A toy quadcopter has a warm video board (0.9 W) in its belly. This piece closes the belly under it, carries it and lets its heat out. Datum: X forward, Y left, Z up from the ground, mm.

- Opening in the shell: x −23.2 to 25.2, y ±12.2, less a corner behind x −11.7 and right of y −7.8 that belongs to an aerial. Underside flush at z 8.
- Shell bosses for 1.4 × 4 screws, driven from above: (−27, 3) top z 12.2, and (29.3, 2.7) top z 15.4.
- Board 29 × 16 × 0.8, centre (8.5, 0), underside z 12.4, chips 1.8 deep below it. Holes 1.7 at x −3.5 and 20.5, y ±5.2.
- The battery pack slides over at z 14.6, 26 wide, as far forward as x 7.5, and needs support.
- A connector's flange, underside z 19.1, must not drop at (9.65, 8.8).
- 300,000 a year.

Heat comes first, so the plate has 43 vent slots of 4.8 × 1 mm in staggered rows, placed between the board's posts. The board's hot underside faces them across the air gap.

It is an ABS moulding with a 1.1 mm plate. Four posts rise to z 12.4. Two diagonal ones take screws, and the other two end in pegs 1.55 mm across for the 1.7 mm holes, so two screws are enough. Rails on both sides of the board rise to z 14.45 and carry the pack with 0.15 mm to spare; their rear ends ramp up so that the pack doesn't catch. A slim post up to z 19.0 stands just under the connector's flange.

Two ears, 1 mm thick, step up from the plate's ends onto the shell's bosses. The screws are therefore hidden inside. The mould half that forms the vents also reaches up under the ears, so no slides are needed. For this, the feet of the ears' uprights are flush with the plate's edges at x −23 and 25. If they stood only 0.1 mm further in, the plate's edge would jut out under each ear and hook that half.

The part in CadQuery (millimetres):

```python
"""Belly cover."""

import math
import cadquery as cq

WALL = 1.0
FINE_DRAFT = 0.6
SHUT_OFF = 3  # degrees: the edges of gaps and notches, beside which the mould's halves shut on each other
SIDES = (1, -1)  # left, right
SMALL_D, SMALL_PILOT, SMALL_CLEAR, SMALL_BOSS = 1.4, 1.1, 1.6, 3.4
BELLY = 8
HATCH = ((25, -12), (25, 12), (-23, 12), (-23, -7.6), (-11.5, -7.6), (-11.5, -12))
HATCH_SCREWS, HATCH_EAR = ((-27, 3), (29.3, 2.7)), (12.2, 15.4)
PACK_X = (-55, 7.5)
PACK_Z = (14.6, 26.3)
PACK_PLAY = 0.15
POWER_Z = 20.6
BULKHEAD_X = PACK_X[1] + 0.05
BOARD_HOLE = 1.7
VIDEO_BOARD, VIDEO_AT, HATCH_T = (29, 16, 0.8), (8.5, 0, 12.4), 1.1  # it stands on posts, with its hot side over the open vents
VIDEO_TOP = VIDEO_AT[2] + VIDEO_BOARD[2]
VIDEO_SCREWS, VIDEO_PEGS = ((-3.5, 5.2), (20.5, -5.2)), ((-3.5, -5.2), (20.5, 5.2))


def slope(degrees):
    return math.tan(math.radians(degrees))


def rect(x0, x1, y0, y1):
    return [(x0, y0), (x1, y0), (x1, y1), (x0, y1)]


def pad(at, length, width):
    return rect(at[0] - length / 2, at[0] + length / 2, at[1] - width / 2, at[1] + width / 2)


def prism(points, z0, z1, to):
    """A block from the outline 'points' at z0 to the outline 'to' at z1."""
    return (
        cq.Workplane("XY", origin=(0, 0, z0))
        .polyline(points).close()
        .workplane(offset=z1 - z0)
        .polyline(to).close()
        .loft(ruled=True)
    )


def post(at, d, z0, z1, draft=FINE_DRAFT):
    """A round boss, pin or hole, d across at z0, that narrows by its draft toward z1."""
    h = abs(z1 - z0)
    cone = cq.Solid.makeCone(d / 2, d / 2 - h * slope(draft), h, cq.Vector(at[0], at[1], z0), cq.Vector(0, 0, math.copysign(1, z1 - z0)))
    return cq.Workplane(obj=cone)


def pilot_hole(at, mouth, floor):
    hole = post(at, SMALL_PILOT + abs(floor - mouth) * slope(FINE_DRAFT), mouth, floor)
    return hole.union(post(at, SMALL_D + 0.2, mouth, mouth + math.copysign(0.25, floor - mouth), 45))


vents = [(x, 2.6 * row) for row in range(-4, 5) for x in (-15.5 + 4 * (row % 2) + 8 * k for k in range(5)) if row > -3 or x > -9]
hatch = (
    cq.Workplane("XY", origin=(0, 0, BELLY))
    .polyline(HATCH).close()
    .extrude(HATCH_T)
    .pushPoints(vents)
    .slot2D(4.8, 1)
    .cutBlind(HATCH_T)
)

for side in SIDES:  # rails under the pack, with the video board between them
    hatch = hatch.union(
        prism(
            rect(-6, 6.5, side * 8.65, side * 9.55),
            PACK_Z[0] - PACK_PLAY,
            BELLY + HATCH_T,
            to=rect(-9, 6.6, side * 8.59, side * 9.61),
        )
    )

for at in VIDEO_SCREWS + VIDEO_PEGS:
    hatch = hatch.union(post(at, SMALL_BOSS - 0.4, BELLY + HATCH_T, VIDEO_AT[2]))
for at in VIDEO_SCREWS:
    hatch = hatch.cut(pilot_hole(at, VIDEO_AT[2], VIDEO_AT[2] - 3.7))
for at in VIDEO_PEGS:
    hatch = hatch.union(post(at, BOARD_HOLE - 0.15, VIDEO_AT[2], VIDEO_TOP + 0.5, 6))

# keeps the connector's flange from dropping
stop_at, stop_top = (BULKHEAD_X + 2.1, 8.8), POWER_Z - 1.6
spread = 2 * (stop_top - BELLY - HATCH_T) * slope(FINE_DRAFT)
hatch = hatch.union(prism(pad(stop_at, 1.4, 1.1), stop_top, BELLY + HATCH_T, to=pad(stop_at, 1.4 + spread, 1.1 + spread)))

for (x, y), top, edge in zip(HATCH_SCREWS, HATCH_EAR, (-23, 25)):  # ears, flush with the plate's edges, so that the mould half under them draws
    way = math.copysign(1, x)
    foot = 1.92 + (top + WALL - BELLY - HATCH_T) * slope(SHUT_OFF)
    upright = prism(
        rect(edge, edge - way * 1.1, y - foot, y + foot),
        BELLY + HATCH_T,
        top + WALL,
        to=rect(edge + way * 0.1, edge - way * 0.95, y - 1.9, y + 1.9),
    )
    ear = (
        cq.Workplane("XY", origin=(0, 0, top))
        .polyline(rect(edge - way * 0.5, x + way * 1.9, y - 1.9, y + 1.9)).close()
        .extrude(WALL)
        .edges("|Z").edges(">X" if way > 0 else "<X")
        .fillet(1.8)
    )
    hole = cq.Workplane("XY", origin=(x, y, top)).circle(SMALL_CLEAR / 2).extrude(WALL)
    hatch = hatch.union(upright).union(ear).cut(hole)

result = hatch
```
